One side of a trolley on an I-beam's lower flange. Zero is the middle of the beam's underside; places are (along, up) in mm. Its inner face is 60 off the middle.

It holds two M12 roller axles at (±130, 42), each pushed up with 1.5 kN, 32 inside that face. Two upright rollers, 70 across, pass through it at ±66, from −8 to 24 up, and push outward with 2.1 kN together; their lugs, 82 long, sit at 40 up. Four M10 bolts at (±42 and ±80, −222.5) fix it to a block. A 40 mm shaft at (0, −99.5) moves 5 up or down. Its motor plate rides on M12 shoulder screws at (±175, −45) and (0, −197), pivoting at either end. Welded on are a 40 mm square tube at (0, 35) and a spring lug, 50 wide, at +135 or −135, −218 up. Sensors: M18 at (185, 60), M8 at (130, 68). Wet barn, 80 a year.

Almost everything here is a hole or an edge in one plane, so it is a flat plate: 10 mm S355, laser-cut, drilled, tapped and zinc-plated. It measures 420 × 330 mm.

Two slots, 74 mm wide, give the upright rollers 2 mm on each side. Above them the slots widen to seats for the 82 mm lugs, which bridge the gaps. Between the slots a tongue at least 50 mm wide stands up to 62, to carry the 40 mm tube.

Outside each slot a strip 107 mm wide holds a roller axle. Bending is worst at the bolt row, where the upright rollers' push and the axles' add up: 2,100 × 222 + 2 × 1,500 × 37 = 577 N m. On the 302 mm left between the holes that is 115 MPa.

The shaft gets a 55 mm hole, so 7.5 mm all round for its 5 mm of movement. The screw threads lie evenly about the middle, and the bottom edge is wide enough for a spring lug at either end. One shape serves both hands.

The model, in OpenSCAD:

```openscad
// Drive cheek, drawn flat: x runs along the beam and y up from its underside;
// z = 0 is the outer face, 70 off the beam's middle, and z = 10 the inner one.

$fn = 96;

BEAM_FLANGE = 6.9;
TROLLEY_L = 420;
TROLLEY_W = 120;
TROLLEY_T = 10;
TROLLEY_TOP = 95;
TROLLEY_LOW = -235;
BLOCK_L = 260;
BLOCK_T = 25;
BLOCK_BOLTS = [-80, -42, 42, 80];
ROLLER_D = 70;
ROLLER_X = 12;
ROLLER_Y = 130;
AXLE_HOLE = 12.3;
ROLLER_Z = BEAM_FLANGE + ROLLER_D / 2;
PULSE_R = 26.5;
FOLLOWER_Y = 66;
FOLLOWER_Z = -8;
FOLLOWER_LUG = [36, 82];
// each stands in a slot of the cheek, which its lug bridges
FOLLOWER_SLOT = 74;
FOLLOWER_SLOT_LOW = -45;
CHEEK_MIDDLE_TOP = 62;
DRIVE_D = 200;
JOURNAL_HOLE = 55;
DRIVE_AXLE_Z = 0.5 - DRIVE_D / 2;  // the spring flattens the tyre on the beam by 0.5
SWING_PINS = [[-175, -45], [175, -45], [0, -197]];  // the motor plate pivots on the first or the second, depending on the hand
SENSOR_Y = 185;
SENSOR_Z = 60;
SIDES = [-1, 1];
CLEAR_10 = 11;

CHEEK_X = TROLLEY_W / 2;
BLOCK_Z = TROLLEY_LOW + BLOCK_T / 2;
FOLLOWER_LUG_Z = FOLLOWER_Z + CHEEK_X - ROLLER_X;
PULSE_AT = [ROLLER_Y, ROLLER_Z + PULSE_R];

function unit(v) = v / norm(v);
function xy(p) = [p[0], p[1]];

// The points of an arc of radius r that rounds the corner here.
function rounded(back, here, on, r) =
    let (
        u = unit(back - here),
        v = unit(on - here),
        half = acos(u * v) / 2,
        centre = here + unit(u + v) * r / sin(half),
        start = here + u * r / tan(half) - centre,
        from = atan2(start[1], start[0]),
        sweep = sign(cross(v, u)) * (180 - 2 * half),
        steps = ceil(abs(sweep) / 360 * $fn)
    )
    [for (i = [0:steps]) centre + r * [cos(from + sweep * i / steps), sin(from + sweep * i / steps)]];

// A face inside the points; the third number rounds that corner.
module outline(points) {
    n = len(points);
    polygon([
        for (k = [0:n - 1])
            let (here = xy(points[k]), r = points[k][2])
            each r == 0
                ? [here]
                : rounded(xy(points[(k + n - 1) % n]), here, xy(points[(k + 1) % n]), r)
    ]);
}

module holes(d, places) {
    for (place = places)
        translate(place) circle(d = d);
}

module trolley_cheek() {
    half = TROLLEY_L / 2;
    low = BLOCK_L / 2 + 40;
    slot = FOLLOWER_SLOT / 2;
    seat = FOLLOWER_LUG[1] / 2;
    side = [
        [low, TROLLEY_LOW, 10],
        [half, -70, 30],
        [half, TROLLEY_TOP, 12],
        [FOLLOWER_Y + seat, TROLLEY_TOP, 12],
        [FOLLOWER_Y + seat, FOLLOWER_LUG_Z, 0],
        [FOLLOWER_Y + slot, FOLLOWER_LUG_Z, 0],
        [FOLLOWER_Y + slot, FOLLOWER_SLOT_LOW, 10],
        [FOLLOWER_Y - slot, FOLLOWER_SLOT_LOW, 10],
        [FOLLOWER_Y - slot, FOLLOWER_LUG_Z, 0],
        [FOLLOWER_Y - seat, FOLLOWER_LUG_Z, 0],
        [FOLLOWER_Y - seat, CHEEK_MIDDLE_TOP, 4]
    ];
    difference() {
        outline(concat(side, [for (i = [len(side) - 1:-1:0]) [-side[i][0], side[i][1], side[i][2]]]));
        holes(AXLE_HOLE, [for (way = SIDES) [way * ROLLER_Y, ROLLER_Z]]);
        holes(CLEAR_10, [for (y = BLOCK_BOLTS) [y, BLOCK_Z]]);
    }
}

linear_extrude(TROLLEY_T)
    difference() {
        trolley_cheek();
        holes(JOURNAL_HOLE, [[0, DRIVE_AXLE_Z]]);
        holes(12, SWING_PINS);
        holes(18.5, [[SENSOR_Y, SENSOR_Z]]);
        holes(8.5, [PULSE_AT]);
    }
```
